On the right of a robot arm's base servo, this part holds the upright case to a wooden deck. The datum is on the deck, at the foot of the case's right side, level with the deck's pilot hole. That hole takes a 2.9 mm screw and lies 13 mm out from the case. The case's side runs from 16 mm ahead of the datum to 24 mm behind it. Behind the case, a flange has its underside 25 mm above the deck, with a 4.2 mm hole 28 mm behind the datum and 5 mm inwards. A mirrored part takes the other half of the flange, so nothing may pass 10 mm inwards. The servo can twist with 0.4 N m at stall, and the arm tips it with 0.13 N m. Indoors; one of this hand a year.

One piece has to reach from a screw beside the case to a flange behind it. I cut it by laser from 1.5 mm galvanised steel and fold it twice, with no tooling of its own.

The foot is 23 x 14 mm. From it an upright runs back along the case, between 7 and 20 mm above the deck, and stops the case from twisting. Behind the case it rises and turns in as an 11 x 8 mm lip under the flange, tapped M3 for a screw from above. The lip stops 0.5 mm short of the middle.

Tipped sideways, the case pulls the lip up with 130 / 15 = 8.7 N. At the foot's hole this gives 8.7 x 18 / (10.2 x 1.5² / 6) = 41 MPa in bending and 3 x 8.7 x 28 / (10.2 x 1.5²) = 32 MPa in twist, low for steel. That hole is 3.8 mm, so the bracket can shift 0.45 mm each way to lie against the case.

The part in FreeCAD (millimetres):

```python
"""Servo bracket. The right one: x = 0 lies against the servo's case."""

import math

import FreeCAD as App
import Part
from FreeCAD import Vector

BRACKET_LEG, BRACKET_W, BRACKET_T, BRACKET_R = 23, 14, 1.5, 1.5
BRACKET_HOLE_D, BRACKET_HOLE_AT = 3.8, 13  # 0.45 of play each way sets the bracket against the servo
CORNER_R = 1  # of the cut steel, where hands and wires pass
BRACKET_Y = 6
WEB_FROM, WEB_TO = 7, 20  # above the deck: each upright runs back along the servo's case
LIP_L = 11
LIP_W = 8
LIP_GAP = 0.5
LIP_THREAD = 3
STD_L, STD_W, STD_NOSE = 40, 20, 10
STD_FLANGE_Z = 25
STD_HOLES = (48, 10)
STD_MID = STD_L / 2 - STD_NOSE
LIP_FROM = STD_L - STD_NOSE + LIP_GAP - BRACKET_Y
LIP_HOLE = ((STD_HOLES[1] - STD_W) / 2, STD_MID + STD_HOLES[0] / 2 - BRACKET_Y)  # under a flange hole of the standard servo, 48 x 10


def rounded_face(corners):
    """Face through (point, radius) corners, all of them square; radius 0 stays sharp."""
    arcs = []
    for i, (point, radius) in enumerate(corners):
        back = (corners[i - 1][0] - point).normalize() * radius
        ahead = (corners[(i + 1) % len(corners)][0] - point).normalize() * radius
        middle = point + (back + ahead) * (1 - math.sqrt(0.5))
        arcs.append((point + back, middle, point + ahead))
    edges = []
    for i, (start, middle, end) in enumerate(arcs):
        edges.append(Part.LineSegment(arcs[i - 1][2], start).toShape())
        if corners[i][1]:
            edges.append(Part.Arc(start, middle, end).toShape())
    return Part.Face(Part.Wire(edges))


side, lip_end, lip_back = BRACKET_W / 2, BRACKET_T - LIP_L, LIP_FROM + LIP_W

# foot, upright and lip
section = rounded_face([(Vector(x, -side, z), r) for x, z, r in (
    (0, 0, BRACKET_R + BRACKET_T),
    (BRACKET_LEG, 0, 0),
    (BRACKET_LEG, BRACKET_T, 0),
    (BRACKET_T, BRACKET_T, BRACKET_R),
    (BRACKET_T, STD_FLANGE_Z, BRACKET_R + BRACKET_T),
    (lip_end, STD_FLANGE_Z, 0),
    (lip_end, STD_FLANGE_Z - BRACKET_T, 0),
    (0, STD_FLANGE_Z - BRACKET_T, BRACKET_R),
)])
bracket = section.extrude(Vector(0, side + lip_back, 0))

outline = rounded_face([(Vector(-BRACKET_LEG, y, z), r) for y, z, r in (
    (-side, 0, 0),
    (side, 0, 0),
    (side, WEB_FROM, CORNER_R),
    (lip_back, WEB_FROM, CORNER_R),
    (lip_back, STD_FLANGE_Z, 0),
    (LIP_FROM, STD_FLANGE_Z, 0),
    (LIP_FROM, WEB_TO, CORNER_R),
    (-side, WEB_TO, CORNER_R),
)])
bracket = bracket.common(outline.extrude(Vector(2 * BRACKET_LEG, 0, 0))).removeSplitter()

# upright edges at the ends of the foot and the lip
ends = [e for e in bracket.Edges
        if abs(e.Vertexes[0].Z - e.Vertexes[-1].Z) > 0.1
        and min(abs(e.CenterOfMass.x - lip_end), abs(e.CenterOfMass.x - BRACKET_LEG)) < 1e-3]
bracket = bracket.makeFillet(CORNER_R, ends)

bracket = bracket.cut(Part.makeCylinder(BRACKET_HOLE_D / 2, BRACKET_T, Vector(BRACKET_HOLE_AT, 0, 0)))
bracket = bracket.cut(Part.makeCylinder(LIP_THREAD / 2, BRACKET_T, Vector(*LIP_HOLE, STD_FLANGE_Z - BRACKET_T)))

result = bracket
Part.show(result)
```
